If a vacuum waste tank is overfilled, a hollow ball must rise and shut the air outlet in its lid before liquid gets through. Please design what holds and guides that ball.

The datum is the lid's flat underside, on the outlet's vertical axis. The ball is 44 mm across and weighs 12 g. When shut, its centre is 21.4 below the datum, against a soft ring seal that reaches 9.9 down and is 51 across. Two bosses, 8.5 across, end 17 below the datum at 38 mm to either side; they take 4.2 mm tapping screws. A splash baffle hangs 37 mm from the axis, 20 deep.

Air streams past at up to 17 L/s and must not lift the ball by itself. The ball must drop free again when the tank is emptied. Urine, stool, water and cleaners are present. We build 500 machines a year.

Two things can move this ball, and only liquid may. So it sits in a cup with closed sides, and liquid enters through four 10 mm holes in the floor. At rest the ball's top lies 9.4 mm below the cup's rim, out of the air stream. It then has 27 mm to rise to its seat.

The cup's bore is 50 mm, but four ribs guide the ball with 0.5 mm of play a side when it rests on the floor and 0.7 mm when it is shut. Narrow ribs leave dirt little surface on which to stick the ball, and liquid passes between them.

The rim stays 7 mm below the ring seal, so air reaches the outlet all round. Two ears, 2 mm thick, meet the bosses with 4.5 mm holes.

I mould it in PP, which stands urine and cleaners. Walls are 2 mm, with 1 degree of draft toward the floor.

The part in build123d (millimetres):

```python
"""Float cage. The cup shelters the ball from the air stream; liquid comes in through its floor and lifts the ball onto the outlet.
It is drawn upright in its place in the machine: the outlet's axis stands at x = 290, y = 50, and the lid's underside, the datum, lies at z = 331.7."""

import math
from build123d import *

CUT = Mode.SUBTRACT


def tan(degrees):
    return math.tan(math.radians(degrees))


def polar(radius, degrees, about=(0, 0)):
    return about[0] + radius * math.cos(math.radians(degrees)), about[1] + radius * math.sin(math.radians(degrees))


def outline(corners, grow=0.0):
    """A closed outline through corners (x, y) or (x, y, radius), moved outward by grow."""
    points = [Vector(c[0], c[1]) for c in corners]
    hand = math.copysign(1, sum(a.X * b.Y - b.X * a.Y for a, b in zip(points, points[1:] + points[:1])))
    bends = []
    for k, point in enumerate(points):
        before, after = (point - points[k - 1]).normalized(), (points[(k + 1) % len(points)] - point).normalized()
        turn = math.atan2(before.cross(after).Z, before.dot(after))
        out = Vector(before.Y + after.Y, -before.X - after.X).normalized() * hand
        point += out * (grow / math.cos(turn / 2))
        convex = math.copysign(1, turn * hand)
        radius = max(corners[k][2] + grow * convex, 0.3) if len(corners[k]) > 2 and corners[k][2] else 0
        leg = radius * math.tan(abs(turn) / 2)
        bends.append((point - before * leg, point - out * (convex * radius * (1 / math.cos(turn / 2) - 1)), point + after * leg))
    edges = []
    for (start, middle, end), following in zip(bends, bends[1:] + bends[:1]):
        if (end - start).length > 1e-6:
            edges.append(Edge.make_three_point_arc(start, middle, end))
        if (following[0] - end).length > 1e-6:
            edges.append(Edge.make_line(end, following[0]))
    return Wire(edges)


def rect(x0, x1, y0, y1, radius=0):
    return [(x0, y0, radius), (x1, y0, radius), (x1, y1, radius), (x0, y1, radius)]


def centred(x, y, length, width, radius=0):
    return rect(x - length / 2, x + length / 2, y - width / 2, y + width / 2, radius)


def prism(corners, h0, h1, draft=0.0, grow=0.0, on=Plane.XY):
    """An outline extruded from height h0 to h1 over a plane; it narrows toward h1 by the draft."""
    first = on.offset(h0) * outline(corners, grow)
    if not draft:
        return Solid.extrude(Face(first), on.z_dir * (h1 - h0))
    return Solid.make_loft([first, on.offset(h1) * outline(corners, grow - abs(h1 - h0) * tan(draft))], ruled=True)


def rod(at, d, h0, h1, draft=0.0, on=Plane.XY):
    """A round of diameter d at height h0; it narrows toward h1 by the draft."""
    plane = Plane(on.from_local_coords((at[0], at[1], h0)), x_dir=on.x_dir, z_dir=on.z_dir * math.copysign(1, h1 - h0))
    length = abs(h1 - h0)
    return Solid.make_cone(d / 2, d / 2 - length * tan(draft), length, plane) if draft else Solid.make_cylinder(d / 2, length, plane)


def pad(corners, h0, h1, draft=0.0, grow=0.0, on=Plane.XY):
    add(prism(corners, h0, h1, draft, grow, on))


def bosses(places, d, h0, h1, draft=0.0, on=Plane.XY):
    add([rod(at, d, h0, h1, draft, on) for at in places])


def holes(places, d, h0, h1, draft=0.0, on=Plane.XY):
    add([rod(at, d, h0, h1, draft, on) for at in places], mode=CUT)


DRAFT = 1
LINE_Y = 50
TANK_WALL = 3
TANK_RIM = 329
GASKET_T, GASKET_SQUEEZE = 4, 1.3  # the sponge gasket between tank and lid: its free thickness, and how far it is squeezed
LID_LIFT = GASKET_T - GASKET_SQUEEZE
TANK_LID_Z = TANK_RIM + LID_LIFT
TANK_OUTLET = (290, LINE_Y)
BELLOWS_R = 21
BELLOWS_FOLD = 4.3
BELLOWS_DROP = 7.1
BALL_D, BALL_TRAVEL = 44, 27
BALL_SHUT = TANK_LID_Z + TANK_WALL / 2 - BELLOWS_DROP - math.sqrt((BALL_D / 2 + BELLOWS_FOLD) ** 2 - BELLOWS_R**2)
CAGE_TOP, CAGE_FLOOR, CAGE_WALL = TANK_LID_Z - 17, BALL_SHUT - BALL_TRAVEL - BALL_D / 2, 2
CAGE_SCREWS = [(TANK_OUTLET[0], TANK_OUTLET[1] + y) for y in (-38, 38)]

bore = BALL_D + 6
with BuildPart() as cage:
    bosses([TANK_OUTLET], bore + 2 * CAGE_WALL, CAGE_TOP, CAGE_FLOOR - CAGE_WALL, DRAFT)
    fillet(cage.edges().group_by(Axis.Z)[0], 2)
    pad(centred(*TANK_OUTLET, 14, 88, 6), CAGE_TOP, CAGE_TOP - CAGE_WALL, DRAFT)
    holes([TANK_OUTLET], bore, CAGE_TOP, CAGE_FLOOR, DRAFT)
    for k in range(4):  # ribs guide the ball
        add(Pos(*TANK_OUTLET) * Rot(0, 0, 90 * k) * prism(rect(BALL_D / 2 + 0.3, bore / 2 + 0.5, -1, 1), CAGE_FLOOR, CAGE_TOP, 0.5))
    holes([polar(16, 45 + 90 * k, TANK_OUTLET) for k in range(4)], 10, CAGE_FLOOR, CAGE_FLOOR - CAGE_WALL)
    holes(CAGE_SCREWS, 4.5, CAGE_TOP, CAGE_TOP - CAGE_WALL)

result = cage.part
```
